This is the visible face of a service door in the end wall of an indoor robot. The wall's opening is 289 x 637 mm with 16.5 mm corners, and the face should lie flush in it. Heights are from the opening's lower edge, sideways distances from its middle. A stiff steel frame behind carries the hinges and takes four M4 screws, 125 mm to either side at 18.5 and 618.5 mm. A plastic finger pocket sits behind, 92 mm wide, from 565.5 to 591.5 mm high. A magnet with an M10 thread passes through 105 mm to the right, seen from outside, at 615.5 mm. The door tips outward from its top, against a catch of 40 N. Build rate: 120 a year.

The frame behind gives the stiffness, so the face only has to be flat and light: its weight counts against the hinges when the door hangs open. I laser cut it from 1.5 mm 5052 and powder coat it, with no bends at all.

It measures 286 x 634 mm with 15 mm corners, which leaves an even gap of 1.5 mm all round.

The hole for the fingers is 92 x 22 mm and starts at the pocket's lower edge. It ends 4 mm below the pocket's top, so fingers hook behind the sheet there and pull the door open. The edges of this hole and of the outline are broken by 0.3 mm, as this is where a hand meets them.

Four 4.5 mm holes match the frame's screws, and one of 11 mm lets the magnet's thread through with room to adjust.

The part in FreeCAD (millimetres):

```python
"""Door skin. Heights (z) are from the ground, and the opening's lower edge is at z = 454.5. The outside faces -x, and seen from there -y is to the right."""

import FreeCAD as App
import Part
from FreeCAD import Vector


def pair(x, y, z):
    return [Vector(x, j * y, z) for j in (-1, 1)]


REAR = Vector(1, 0, 0)
CLEAR = {3: 3.4, 4: 4.5, 5: 5.5, 6: 6.6, 8: 9, 10: 11}  # clearance holes, ISO 273
EDGE_BREAK = 0.3  # on the cut edges of the sheets that a hand meets
CAB_X = 390
DOOR_Y = 143
DOOR_Z0 = 456
DOOR_Z1 = 1090
DOOR_R = 15
DOOR_T = 1.5
DOOR_SCREW_Y, DOOR_SCREW_INSET = 125, 17
MAGNET_Y = -105
MAGNET_Z = 1070
MAGNET_D = 10
PULL_Z = 1031
PULL_W = 92
PULL_H = 22
MAGNET = Vector(-CAB_X, MAGNET_Y, MAGNET_Z)
DOOR_SCREWS = [place for z in (DOOR_Z0 + DOOR_SCREW_INSET, DOOR_Z1 - DOOR_SCREW_INSET) for place in pair(-CAB_X, DOOR_SCREW_Y, z)]


def oblong(x0, x1, y0, y1, z0, z1, radius):
    """A block with its four edges along x rounded."""
    block = Part.makeBox(x1 - x0, y1 - y0, z1 - z0, Vector(x0, y0, z0))
    corners = [e for e in block.Edges if abs(e.Vertexes[0].X - e.Vertexes[1].X) > 1e-6]
    return block.makeFillet(radius, corners)


def drill(shape, places, diameter, depth):
    """Drills from the outside, with 1 mm of overrun at each end."""
    for place in places:
        shape = shape.cut(Part.makeCylinder(diameter / 2, depth + 2, place - REAR, REAR))
    return shape


def break_edges(shape, size):
    """Chamfers a sheet's outline and cut-outs on both sides; small round holes stay square for their screws and clinch nuts."""
    rims = [e for e in shape.Edges if len(e.Vertexes) == 2 and abs(e.Vertexes[0].X - e.Vertexes[1].X) < 1e-6]
    return shape.makeChamfer(size, rims)


skin = oblong(-CAB_X, DOOR_T - CAB_X, -DOOR_Y, DOOR_Y, DOOR_Z0, DOOR_Z1, DOOR_R)
skin = skin.cut(oblong(-CAB_X - 1, DOOR_T - CAB_X + 1, -PULL_W / 2, PULL_W / 2, PULL_Z - PULL_H / 2, PULL_Z + PULL_H / 2, 3))
skin = drill(skin, DOOR_SCREWS, CLEAR[4], DOOR_T)
skin = drill(skin, [MAGNET], CLEAR[MAGNET_D], DOOR_T)
skin = break_edges(skin, EDGE_BREAK)

result = skin
Part.show(result)
```
